Users of a small robot open this cover by hand to change six AA cells, and bolt light brackets to its outside with #2-56 screws and 4.76 mm nuts. It closes a 59.3 × 91.3 mm opening with a ledge 1.5 mm below the rim; taking the opening's centre and the rim as datum, the cells lie across it at 15 mm pitch, their axes 9.2 mm down. Below the opening, a wall about 1.1 mm thick has slots at x = 0 and ±22.5, at least 4.2 mm wide, starting 1.4 mm down; above it, a pocket 11.4 mm wide reaches 53.6 mm from the centre and 18.8 mm down, with two catches 6.2 mm apart that stand 1.3 mm in from its far wall, their undersides 5.8 mm down. The pocket's side and far walls begin 4.2 mm down; the wall between it and the opening, whose far face is 46.8 mm from the centre, is cut down to the ledge over a width of 14.4 mm. The cover must hold the cells in when the robot falls, and 5,000 are made a year.

A cover that opens by hand needs a spring, and moulding it in ABS gives me the spring for nothing. Three tabs, 3.6 mm wide, hook into slots in the bottom wall, so the cover tilts in and only its top needs a latch.

The latch is a hairpin 10.4 mm wide and 1.5 mm thick that dives deep into the pocket. Its length lets it bend far enough to clear the catches, which it overlaps by 1.1 mm; I estimate 4 N at the finger tab, to be tested. The tab is 5.4 mm wide and passes between the catches, while the shoulders beside it lock behind them.

The skin is 1.5 mm thick and crowned by 3.8 mm, which stiffens it and makes room for screw heads over the cells. Ribs 1.2 mm thick reach down between the cells and hold them in their places. For brackets there are 32 holes at 7.5 mm pitch, spot-faced outside, with round pockets inside for the screws' heads; the nuts go outside, on the brackets. The cells can lie as near as 5.2 mm to the outer spot faces, so with its nut inside, a screw longer than 3/16 in (4.76 mm) could pierce their sleeves and short them through a metal bracket. Put in from inside, a screw of any length points away from the cells, and its head, 1.6 mm high, ends at least 1.5 mm short of them. The pockets are 4.9 mm wide, which admits a 4.1 mm head but not a nut, 5.5 mm over its corners. A nut held loose over a pocket could still take a screw from outside, so the user's instructions must show the heads inside and forbid the reverse.

CAD program (build123d, mm):

```python
"""Battery cover. The origin lies in the plane of the cells' axes, 19.5 mm below the opening's centre: x runs along the cells, y up toward the latch,
and z into the robot, so that the rim is at z = -9.2 and the cover's outside faces -z."""

import math
from build123d import *

LOW = (Align.CENTER, Align.CENTER, Align.MIN)
HIGH = (Align.CENTER, Align.CENTER, Align.MAX)
SIDES = (-1, 1)
DRAFT = 0.6  # the least, on the deep walls of the mouldings
SHUT_OFF = 3  # the taper of the finger tab's outer face, where one half of the mould shuts on the other
SHUT_LEAN = math.tan(math.radians(SHUT_OFF))
NO2_CLEAR = 2.3
NO2_POCKET = 4.9  # round: takes a #2 pan head, 4.1 mm wide, but not a nut, 5.5 mm over its corners
BOX_H = 93.6
BOX_MID = 19.5
FACE_Z = 9.6
RIM_Z = -9.2
BOX_TOP = BOX_MID + BOX_H / 2
WALL = 1.5
LEDGE_Z = -7.7
CELLS = 6
CELL_PITCH = 15
TROUGH_R = 7.4
CELL_Y = [BOX_MID + CELL_PITCH * (k - (CELLS - 1) / 2) for k in range(CELLS)]
DIVIDER_Y = [y + CELL_PITCH / 2 for y in CELL_Y[:-1]]
RIB_T = 1.2
LATCH_BOX_TOP = 74.6
CATCH_Z = -3.4
TAB_X = (-22.5, 0, 22.5)
LID_W = 59
LID_H = 91
LID_CROWN = 3.8
LID_FACET = 10.7
LID_R = ((LID_W / 2) ** 2 + LID_CROWN ** 2) / (2 * LID_CROWN)
LID_GRID, LID_GRID_PITCH, LID_SPOT_D, LID_RIB_X, LID_RIB_Z, LID_PAD_Z = (4, 8), 7.5, 5, 15, -4.8, -9.6
LATCH_W, LATCH_T, LATCH_ROOT_Y, LATCH_BEND, LATCH_BEND_R, LATCH_TIP_Y, LATCH_TAB_W = 10.4, 1.5, 66.6, (69.4, 5), 2.1, 72.9, 5.4
LATCH_BLEND = 1.6
LID_TAB_W, LID_TAB_T, LID_TAB_OUT = 3.6, 1.3, 1.1


def drafted(sketch, z0, z1, draft=DRAFT):
    """The sketch drawn from z0 to z1, up or down, its walls leaning in by the draft."""
    prisms = [Solid.extrude_taper(f if f.normal_at().Z > 0 else -f, (0, 0, abs(z1 - z0)), draft) for f in sketch.faces()]
    return [(p if z1 > z0 else p.mirror(Plane.XY)).moved(Location((0, 0, z0))) for p in prisms]


def patch(x0, x1, y0, y1):
    """A rectangle between two x and two y."""
    return Face.make_rect(abs(x1 - x0), abs(y1 - y0), Plane(origin=((x0 + x1) / 2, (y0 + y1) / 2, 0)))


def block(x0, x1, y0, y1, z0, z1):
    return Solid.make_box(abs(x1 - x0), abs(y1 - y0), abs(z1 - z0), Plane(origin=(min(x0, x1), min(y0, y1), min(z0, z1))))


def lid_crown(inset):
    """The room under the cover's skin, or under a surface so far inside it: a cylinder across the width and two end facets."""
    slope, reach = LID_CROWN / LID_FACET, LID_H / 2 + 1
    edge = RIM_Z + slope + inset * math.hypot(1, slope)
    with BuildPart(mode=Mode.PRIVATE) as crown:
        with BuildSketch(Plane.YZ):
            Polygon((BOX_MID - reach, edge), (BOX_MID, edge - reach * slope), (BOX_MID + reach, edge), (BOX_MID + reach, 0), (BOX_MID - reach, 0), align=None)
        extrude(amount=LID_W, both=True)
        with Locations(Location((0, BOX_MID, RIM_Z - LID_CROWN + LID_R), (90, 0, 0))):
            Cylinder(LID_R - inset, 2 * LID_H, mode=Mode.INTERSECT)
    return crown.part


with BuildPart() as cover:
    with BuildSketch(mode=Mode.PRIVATE) as plan:
        with Locations((0, BOX_MID)):
            RectangleRounded(LID_W, LID_H, 1.2)
    add(drafted(plan.sketch, LEDGE_Z, RIM_Z - LID_CROWN - 1, 2))
    add(lid_crown(0), mode=Mode.INTERSECT)
    inside = patch(WALL - LID_W / 2, LID_W / 2 - WALL, BOX_MID + WALL - LID_H / 2, BOX_MID - WALL + LID_H / 2)
    add(lid_crown(WALL) & drafted(inside, LEDGE_Z, RIM_Z - LID_CROWN, 2)[0], mode=Mode.SUBTRACT)

    # Ribs that cradle the cells, and the pad with the pockets for screw heads
    with BuildPart() as ribs:
        with BuildSketch(mode=Mode.PRIVATE) as across:
            with Locations([(0, y) for y in DIVIDER_Y]):
                Rectangle(LID_W - 2, RIB_T)
        with BuildSketch(mode=Mode.PRIVATE) as along:
            with Locations([(s * LID_RIB_X, BOX_MID) for s in SIDES]):
                Rectangle(RIB_T, LID_H - 2)
        add(drafted(across.sketch, RIM_Z - LID_CROWN, LID_RIB_Z) + drafted(along.sketch, RIM_Z - LID_CROWN, LID_RIB_Z))
        add(block(-LID_RIB_X, LID_RIB_X, DIVIDER_Y[0], DIVIDER_Y[-1], RIM_Z - LID_CROWN, LID_PAD_Z))
        with BuildSketch(Plane.XZ):
            Polygon((-LID_W / 2 + 2, LEDGE_Z), (-LID_RIB_X - 1, LID_RIB_Z), (LID_RIB_X + 1, LID_RIB_Z), (LID_W / 2 - 2, LEDGE_Z),
                    (LID_W / 2, LEDGE_Z), (LID_W / 2, 0), (-LID_W / 2, 0), (-LID_W / 2, LEDGE_Z), align=None)
        extrude(amount=LID_H, both=True, mode=Mode.SUBTRACT)
        with Locations([Location((0, y, 0), (0, 90, 0)) for y in CELL_Y]):
            Cylinder(TROUGH_R, LID_W, mode=Mode.SUBTRACT)
        add([block(-LID_W, LID_W, y, y + w * CELL_PITCH, LEDGE_Z, 0) for y, w in ((CELL_Y[0] - 2, -1), (CELL_Y[-1] + 2, 1))], mode=Mode.SUBTRACT)
        add(lid_crown(WALL / 2), mode=Mode.INTERSECT)

    # Grid of #2 screw holes, spot-faced outside, over round pockets for the heads: the screws point away from the cells
    with Locations((0, BOX_MID)):
        grid = [p.position for p in GridLocations(LID_GRID_PITCH, LID_GRID_PITCH, *LID_GRID).locations]
    spots = [(p.X, p.Y, RIM_Z - LID_CROWN + (abs(p.X) + LID_SPOT_D / 2) ** 2 / (2 * LID_R) + 0.1) for p in grid]
    with Locations(spots):
        Cylinder(LID_SPOT_D / 2, 2, align=HIGH, mode=Mode.SUBTRACT)
        Cylinder(NO2_CLEAR / 2, 4, align=LOW, mode=Mode.SUBTRACT)
    with BuildSketch(*[Plane((x, y, z + WALL)) for x, y, z in spots]):
        Circle(NO2_POCKET / 2)
    extrude(amount=3, mode=Mode.SUBTRACT)

    # Three tabs at the bottom
    edge, half = BOX_MID - LID_H / 2, LID_TAB_W / 2
    for x in TAB_X:
        add(block(x - half, x + half, edge - LID_TAB_OUT, edge + 1.8, LEDGE_Z, LEDGE_Z + LID_TAB_T))
        add(block(x - half, x + half, edge + 1, edge + 1.8, LEDGE_Z - 0.9, LEDGE_Z))

    # Hairpin latch, blended into the top edge: its shoulders catch in the chassis, and about 4 N on its tab frees them
    root_x, root_y = LATCH_W / 2 + LATCH_BLEND - 0.1, BOX_MID + LID_H / 2 + LATCH_BLEND - 0.1
    with BuildSketch(Plane.XY.offset(RIM_Z)):
        add(patch(-root_x, root_x, BOX_MID + LID_H / 2 - 1, root_y))
        with Locations([(s * root_x, root_y) for s in SIDES]):
            Circle(LATCH_BLEND, mode=Mode.SUBTRACT)
    extrude(amount=LEDGE_Z - RIM_Z)
    y, z = LATCH_BEND
    inner = LATCH_BEND_R - LATCH_T
    with BuildPart() as hairpin:
        with BuildSketch(Plane.YZ):
            with BuildLine():
                Polyline((y - LATCH_BEND_R, z), (LATCH_ROOT_Y, LEDGE_Z), (BOX_MID + LID_H / 2 - 1, LEDGE_Z), (BOX_MID + LID_H / 2 - 1, RIM_Z),
                         (LATCH_ROOT_Y + LATCH_T - 0.1, RIM_Z), (y - inner, z))
                ThreePointArc((y - inner, z), (y, z + inner), (y + inner, z))
                Polyline((y + inner, z), (LATCH_TIP_Y - LATCH_T, CATCH_Z + 0.1), (LATCH_TIP_Y, CATCH_Z + 0.1), (y + LATCH_BEND_R, z))
                ThreePointArc((y + LATCH_BEND_R, z), (y, z + LATCH_BEND_R), (y - LATCH_BEND_R, z))
            make_face()
        extrude(amount=LATCH_W, both=True)
        add(drafted(patch(-LATCH_W / 2, LATCH_W / 2, BOX_TOP - 5, LATCH_BOX_TOP + 5), RIM_Z, FACE_Z), mode=Mode.INTERSECT)
    with BuildPart() as finger_tab:
        with BuildSketch(Plane.YZ):
            Polygon((LATCH_TIP_Y - LATCH_T, CATCH_Z + 0.1), (LATCH_TIP_Y - LATCH_T + 0.1, RIM_Z), (LATCH_BOX_TOP, RIM_Z), (LATCH_BOX_TOP, RIM_Z + LATCH_T),
                    (LATCH_TIP_Y + (CATCH_Z + 0.1 - RIM_Z - LATCH_T) * SHUT_LEAN, RIM_Z + LATCH_T), (LATCH_TIP_Y, CATCH_Z + 0.1), align=None)
        extrude(amount=LATCH_W, both=True)
        add(drafted(patch(-LATCH_TAB_W / 2, LATCH_TAB_W / 2, BOX_TOP, LATCH_BOX_TOP + 5), CATCH_Z + 0.1, RIM_Z), mode=Mode.INTERSECT)

result = cover.part
```
